- The hinge on which a drive unit rocks ±4° sideways to follow the floor.
- Two steel plates, 6.35 mm thick and 45 mm apart, have 16 mm reamed bores in line. Between them sits a block with two dry bushes, 16.03 mm bore and 20 mm long, flush with its sides 44 mm apart.
- This part must stay still in the plates and move only in the bushes.
- One plate has an M4 thread, 12.5 mm from the axis.
- Loads: 510 N straight down, and 300 N along the axis at floor level, 100 mm below it.
- It goes in from one side and must come out again for service.
- Dry, dusty floor; no greasing.
- 120 a year.

The floor force matters more than the weight. It tips the block with 300 x 100 mm = 30 N m, which the bushes take 24 mm apart: 1250 N, plus half of 510 N. That is about 4.7 MPa on a bush and 29 MPa of bending in the pin, so 16 mm is ample.

The pin is turned from C45 bar and blackened. At 15.96 mm it slides through both plates by hand and runs with 0.07 mm of play in the bushes.

A flat head, 34 mm across and 3 mm thick, rests on the first plate. One M4 screw through a 4.5 mm hole in it does two jobs: it keeps the pin in and stops it from turning, so the plates' bores don't wear. The shank is 59.1 mm long, so its full diameter passes through the second plate before the 1 mm lead-in chamfer begins.

The model, in CadQuery:

```python
"""Rocker pin."""

import cadquery as cq

HEAVY_T = 6.35
CLEAR = {3: 3.4, 4: 4.5, 5: 5.5, 6: 6.6, 8: 9, 10: 11}  # clearance holes by thread
ROCK_PIN = 16
ROCK_HEAD, ROCK_SCREW_Y = (34, 3), 12.5
COLUMN_FLATS = 44
CHEEK_X = COLUMN_FLATS / 2 + 0.5


def turned(*points):
    """Half section (radius, z) of a round piece, to revolve about z."""
    return cq.Workplane("XZ").polyline(points).close()


ROCK_GRIP = 2 * (CHEEK_X + HEAVY_T) + 1.4

r, head, thick = ROCK_PIN / 2 - 0.02, ROCK_HEAD[0] / 2, ROCK_HEAD[1]
pin = turned(
    (0, -thick),
    (head - 0.5, -thick),
    (head, 0.5 - thick),
    (head, 0),
    (r, 0),
    (r, ROCK_GRIP - 1),
    (r - 1, ROCK_GRIP),
    (0, ROCK_GRIP),
).revolve(360, (0, 0, 0), (0, 1, 0))
pin = pin.cut(
    cq.Workplane("XY").moveTo(ROCK_SCREW_Y, 0).circle(CLEAR[4] / 2).extrude(-thick)
)

result = pin
```
